A prop for the front of a wheelbarrow's tray swings on two small brackets, one on top of each frame rail. Design the bracket.

- Take the pivot's centre as datum. The top of the rail, a 32 mm steel tube, is 16.5 mm below it and falls towards the front at 3.4°.
- The prop ends in a flat tongue, 12 mm wide and 4 mm thick, which enters from the side. The tongue's broad faces are square to the prop's leg.
- At rest the leg leans back 35.5° from upright. It must swing forward by 30° and be stopped at both ends by the bracket itself.
- Each bracket takes up to about 200 N down the leg.
- Bracket and prop are both powder coated, about 0.08 mm a face, before they meet.
- Two per barrow: 100,000 a year.

With a flat tongue, the slot can be pivot and stop at once. I give it the shape of a bow tie. The waist is 4.8 mm, the tongue's 4 plus 0.4 a side, which swallows the paint on both pieces. Towards its ends the slot opens to 8.0 mm, measured before the corners are rounded, so that the coated tongue can rock through 30°, and then its flanks stop it. Flanks that fit the bare tongue, 7.6 mm apart at the ends, leave nothing for paint: once both pieces are coated the swing is only about 27°, 3° short.

The plate is 4 mm S355, as thick as the tongue that bears on it. Its outline is a parallelogram leaning back with the resting leg. The foot is cut to the rail's slope and gives about 32 mm to weld along. The plate stands 47 mm high, so the slot has plenty of steel above it, and more than 4 mm remains at each end.

It is slotted at the first station of a press tool and blanked at the second. Corners are rounded to 1.5 mm outside and 1 mm in the slot. As a flat piece it suits either rail.

The part in CadQuery (millimetres):

```python
"""Lug: the bracket. The origin is the pivot's centre; y runs up the resting leg, 35.5 degrees back from upright, and x forward."""

import math
import cadquery as cq

HEAVY_T = 4  # the lug's plate, the tang (the prop's tongue) that bears on it, and the bar between rail and deck, which RAIL_DEPTH counts
CORNER_R = 1.5  # punched corners
DECK_SLOPE = 6.5
DECK = cq.Location((-659, 0, 344), (0, 1, 0), DECK_SLOPE)
TUBE_D = 32
RAIL_Y = 79
RAIL_DEPTH = TUBE_D / 2 + HEAVY_T
RAIL_BEND = cq.Vector(*(DECK * cq.Location((595, RAIL_Y, -RAIL_DEPTH))).toTuple()[0])
NOSE = cq.Vector(243, RAIL_Y, 238)
STAY_LEAN, STAY_SWING = 35.5, 30
TANG_W = 12
LUG_W = 25
LUG_H = 47
LUG_AHEAD = 0.5
COAT = 0.08  # powder, on each face of tang and slot
SLOT_PLAY = 0.4  # a side at the waist, and at each end; it takes the powder coat there, and COAT opens the flanks for it
SLOT_R = 1
LUG_DROP = 16.5
RAIL_SLOPE = math.degrees(math.atan2(RAIL_BEND.z - NOSE.z, NOSE.x - RAIL_BEND.x))


def flat_part(outline, radius, thickness):
    """A blank about its middle plane, from corners (x, y) rounded to one radius."""
    sketch = cq.Sketch().polygon([*outline, outline[0]]).vertices().fillet(radius)
    return cq.Workplane("XY").placeSketch(sketch).extrude(thickness / 2, both=True)


def lug_outline():
    """A parallelogram about the tang, whose foot lies along the rail."""
    slant = math.radians(STAY_LEAN + RAIL_SLOPE)
    rear, front = LUG_AHEAD - LUG_W / 2, LUG_AHEAD + LUG_W / 2
    corners = [(rear, -LUG_DROP), (front, -LUG_DROP), (front, LUG_H - LUG_DROP), (rear, LUG_H - LUG_DROP)]
    return [(x, height / math.cos(slant) - x * math.tan(slant)) for x, height in corners]


def slot_outline():
    """A bow tie: the tang rocks on its waist, and meets its flanks at each end of the swing."""
    half_t = HEAVY_T / 2 + 2 * COAT  # the tang's own coat and the flank's
    length = math.hypot(TANG_W / 2, half_t)
    angle = math.atan2(half_t, TANG_W / 2) + math.radians(STAY_SWING / 2)
    corner_x, corner_y = length * math.cos(angle), length * math.sin(angle)
    waist = HEAVY_T / 2 + SLOT_PLAY
    end_x = length + SLOT_PLAY
    end_y = waist + (corner_y - waist) * end_x / corner_x
    return [(end_x, end_y), (0, waist), (-end_x, end_y), (-end_x, -end_y), (0, -waist), (end_x, -end_y)]


slot = flat_part(slot_outline(), SLOT_R, HEAVY_T).rotate((0, 0, 0), (0, 0, 1), -STAY_SWING / 2)
lug = flat_part(lug_outline(), CORNER_R, HEAVY_T).cut(slot)

result = lug
```
